Forty a year, two per machine: the backing for a vertical guide rail inside the welded column of a palletizer.

Measure sideways from the column's middle and backward from the plane on which the rail stands. The rail is 34 wide and 2,760 long, centred at 172. It takes 35 M8 screws, 80 apart, the first 20 from its end. Their tips reach 18 behind the plane. A poured epoxy bed, 46 wide and 3 thick, lies between the rail and your piece, so your surface needn't be machined true. The column's side plate has its inside face at 210. Belt wheels come out to 127.

Each guide block pulls forward with about 6 kN at rest, and up to 13 kN when the carriage hits its end stop. The mill travels only a metre.

The bar gives the rail screws thread and carries their pull into the side plate. The epoxy bed makes the true surface, so bright flat bar can be sawn to 2,760 and used as it is; no long milling is needed.

It is S235, because it is welded along the side plate. A width of 70 reaches from 210 to 140, which backs the whole bed and stays 13 clear of the belt wheels. The screw row lies 3 off the bar's middle, at the rail's 172.

At 20 thick, the M8 screws get 15 mm of thread behind the bed. The pull acts 38 mm from the side plate. Spread over about 200 mm of bar, 13 kN × 38 mm gives 494 N m on a section modulus of 13,300 mm³, or 37 MPa.

The 35 holes are tapped in line after the column is welded, since welding would shift them.

CAD program (build123d, mm):

```python
"""Rail bar. x runs toward the side plate from the bar's middle, which lies 175 from the column's; y runs backward from the bar's front face, 3 behind the plane on which the rail stands; z runs along the bar from one end."""

from collections import namedtuple
from functools import cache
from build123d import *

def grid(us, vs):
    return [(u, v) for u in us for v in vs]


def row(first, pitch, count):
    return tuple(first + pitch * k for k in range(count))


def both(size):
    return (-size, size)


COLUMN_X = 220
SIDE_T = 10
INSIDE_X = COLUMN_X - SIDE_T
Guide = namedtuple("Guide", "rail_w rail_h height block_w block_l holes screw tapped")
GUIDE_35 = Guide(34, 29, 55, 70, 112, 50, 8, 12)
LIFT_RAIL_X = 172
LIFT_RAIL_L = 2760
LIFT_RAIL_HOLES = row(20, 80, 35)
BAR_W = 70
BAR_T = 20
NORMALS = {"+x": (1, 0, 0), "-x": (-1, 0, 0), "+y": (0, 1, 0), "-y": (0, -1, 0), "+z": (0, 0, 1), "-z": (0, 0, -1)}
PLANES = {"x": Plane.YZ, "y": Plane.XZ, "z": Plane.XY}
ON_BASE = (Align.CENTER, Align.CENTER, Align.MIN)
CUT = Mode.SUBTRACT
ORIGIN = ((0, 0),)


def point(axis, at, u, v):
    """The point at that place along the axis; u and v are the other two coordinates, in the order x, y, z."""
    return {"x": (at, u, v), "y": (u, at, v), "z": (u, v, at)}[axis]


def spots(face, at, points=ORIGIN):
    """Places on a face such as "-y", each with its z pointing out of the face."""
    return [Plane(point(face[1], at, u, v), PLANES[face[1]].x_dir, NORMALS[face]).location for u, v in points]


def block(xs, ys, zs, mode=Mode.ADD):
    with Locations((min(xs), min(ys), min(zs))):
        Box(*(abs(b - a) for a, b in (xs, ys, zs)), align=Align.MIN, mode=mode)


def disc(axis, span, d, points=ORIGIN, mode=Mode.ADD):
    with Locations(*spots("+" + axis, min(span), points)):
        Cylinder(d / 2, abs(span[1] - span[0]), align=ON_BASE, mode=mode)


def bore(axis, span, d, points=ORIGIN):
    disc(axis, span, d, points, CUT)


@cache
def make_rail_bar():
    with BuildPart() as piece:
        block(both(BAR_W / 2), (0, BAR_T), (0, LIFT_RAIL_L))
        bore("y", (0, BAR_T), GUIDE_35.screw, grid((LIFT_RAIL_X - INSIDE_X + BAR_W / 2,), LIFT_RAIL_HOLES))
    return piece.part


result = make_rail_bar()
```
